Design the lever that takes a thumb's movement from one ball link and hands it to another, which turns a sensor. It belongs to a glove that controls a robot hand.

Measure from the pivot, x forward and y up. The lever turns on a fixed brass sleeve, 4.94 mm across and 4.5 mm long, between two cheeks. The thumb's link ball is bolted on at (26.5, -5) and the sensor's at (8, 13.5), both on the right face and with M2 bores. A spring's eye hangs on an M2 screw at (33.5, -5.5), also on the right, whose head stands 6 mm off the face.

From this position the lever must swing 19 degrees nose up and 33 nose down, then stop on a fixed bar 5 mm across, centred at (0, -10). The thumb can pull its link with 30 N against the stop. It runs dry, indoors, for 500,000 cycles. Quantity: 300 a year, no press tools.

All the interfaces lie in one plane, so a flat lever does the job. I laser-cut it from 4 mm acetal, which runs dry on brass and leaves 0.5 mm of end play on the sleeve. The pivot is reamed to 5 mm for 0.06 mm of clearance.

The worst pull gives 30 N × 27 mm = 0.8 N m. I let the bar run in a notch in the lower edge, whose ends have the bar's own 2.5 mm radius. The front end takes this pull. It runs out into the lower edge after 16 degrees of arc and meets the bar aslant, so the push passes the pivot at 6.6 mm, though the bar sits at 10, and comes to 0.8 N m / 6.6 mm = about 120 N. That arc is 0.68 mm wide, so contact pressure is about 120 / (0.68 × 4) = 44 MPa. Acetal yields at about 65 MPa, so the end holds, but with a margin of only 1.5. The notch spans the 52 degrees of swing and still leaves 4 mm of material to the pivot bore.

The two ball holes are 2.2 mm, clear for M2, inside rounds of 4 and 3.5 mm radius. The spring's screw goes into a tapped M2 hole in the nose, since its head stands off the face and can't be drawn tight. A straight edge from that nose to the upper ball makes the body a deep triangle, stiff in the plane of the load.

The part in CadQuery (millimetres):

```python
"""Thumb rocker."""

from math import asin, atan2, cos, hypot, radians, sin, tau
import cadquery as cq

SHEET = 4
M2, M2_CLEAR = 2, 2.2
PIVOT_BORE = 5
STOP_BAR = 5
STOP_RADIUS = 10
THUMB_STOP_ANGLE = -90
THUMB_ROCKER = {"front": (26.5, -5), "rear": (8, 13.5), "anchor": (33.5, -5.5)}
ROCKER_HUB = 5
ROCKER_BOSS = 4
ROCKER_NOSE = 3
THUMB_EAR = 3.5
TAIL, TAIL_RADIUS, TAIL_ANGLE = 2, 9.5, 27.5  # behind the notch
THUMB_TIP_RANGE = (-19, 33)


def polar(r, angle):
    return r * cos(radians(angle)), r * sin(radians(angle))


def heading(a, b):
    """Of the tangent from circle a to circle b, each (x, y, r), which keeps both on its left; a negative r lies on its right."""
    return atan2(b[1] - a[1], b[0] - a[0]) + asin((a[2] - b[2]) / hypot(b[0] - a[0], b[1] - a[1]))


def turning(r, come, go):
    return (go - come) % tau if r > 0 else -((come - go) % tau)


def wrap(circle, come, go):
    """Start, middle and end of the arc between two tangents."""
    x, y, r = circle
    return [(x + r * sin(t), y - r * cos(t)) for t in (come + k * turning(r, come, go) for k in (0, 0.5, 1))]


def belt(circles):
    """Each circle with the headings in and out of a band that runs anticlockwise round them all."""
    runs = list(map(heading, circles, circles[1:] + circles[:1]))
    return list(zip(circles, runs[-1:] + runs, runs))


def belt_outline(circles):
    arcs = [wrap(*bend) for bend in belt(circles)]
    outline = cq.Workplane("XY").moveTo(*arcs[-1][2])
    for start, middle, end in arcs:
        outline = outline.lineTo(*start).threePointArc(middle, end)
    return outline.close()


def rocker(outline, holes):
    return (
        outline.extrude(SHEET)
        .faces(">Z")
        .workplane(origin=(0, 0, 0))
        .hole(PIVOT_BORE)
        .pushPoints([holes["front"], holes["rear"]])
        .hole(M2_CLEAR)
        .pushPoints([holes["anchor"]])
        .hole(M2)
    )


def notched_hub(stop_angle, tips):
    """The circles of a rocker's outline from its hub, round its tail and through the notch that the stop bar runs in."""
    ends = [stop_angle + tip for tip in tips]
    return [(0, 0, ROCKER_HUB), (*polar(TAIL_RADIUS, ends[0] - TAIL_ANGLE), TAIL), *((*polar(STOP_RADIUS, end), -STOP_BAR / 2) for end in ends)]


front, rear, anchor = THUMB_ROCKER.values()

result = rocker(belt_outline([*notched_hub(THUMB_STOP_ANGLE, THUMB_TIP_RANGE), (*front, ROCKER_BOSS), (*anchor, ROCKER_NOSE), (*rear, THUMB_EAR)]), THUMB_ROCKER)
```
